When a combat robot rams something, its battery pushes forward against a steel cross member. This part sits between the two.

- The gap is 23 mm from the pack's front to the cross member's upright face.
- The pack is a taped block of round cells. Three of them face forward, 34.3 mm in diameter and 34.4 mm apart, the middle one on the centreline.
- Room: 105 mm between the sides of the battery tray. In height there are 19.5 mm from the cells' base to the top of the cross member.
- Load: 1000 N forward, again and again. The soft lead cells must not be dented.
- The pack is lifted out upwards, and the part should stay behind.
- One a year.

The cells need something softer than themselves that springs back after each hit, so this is a plain rubber block glued to the cross member. It stays there when the pack comes out.

It is 23 mm long to fill the gap, so the pack has no run-up before it meets the rubber. It is 80 mm wide. The outer cells touch along lines 34.4 mm from the middle, and the block reaches 40, so all three cells are backed.

At 12 mm high it stays within the cross member's face. Under 1000 N the mean pressure on the cross member is 1000 / (80 × 12) = 1.0 MPa. The round cells press harder than that along their three lines. Take a modulus near 4 MPa, which is an assumption, and the rubber as separate strips from front to back. Cells sunk in by 9 mm then overlap the block by about 480 mm², seen from above, and that takes 4 × 12 × 480 / 23 = 1000 N. So the block gives about 9 mm, which leaves 14 mm of rubber before the steel, and the pressure at the lines is 4 × 9 / 23 = 1.6 MPa.

It is cut from 12 mm sheet, so the sheet's thickness is the height and only a rectangle has to be cut.

The model, in CadQuery:

```python
"""Front buffer. Between the pack and the cross angle"""

import cadquery as cq

TUBE = 15
SHOULDER = 78
BATTERY_X = -12
CELL_D = 34.3
CELL_PITCH = 34.4
TRAY_FRONT = SHOULDER - TUBE
BUFFER_W, BUFFER_H = 80, 12
TAPE = 0.4
PACK = 2 * CELL_PITCH + CELL_D + 2 * TAPE
PACK_FRONT = BATTERY_X + PACK / 2
length = TRAY_FRONT - PACK_FRONT
width = BUFFER_W
height = BUFFER_H

result = cq.Workplane("XY").box(length, width, height, centered=(True, True, False))
```
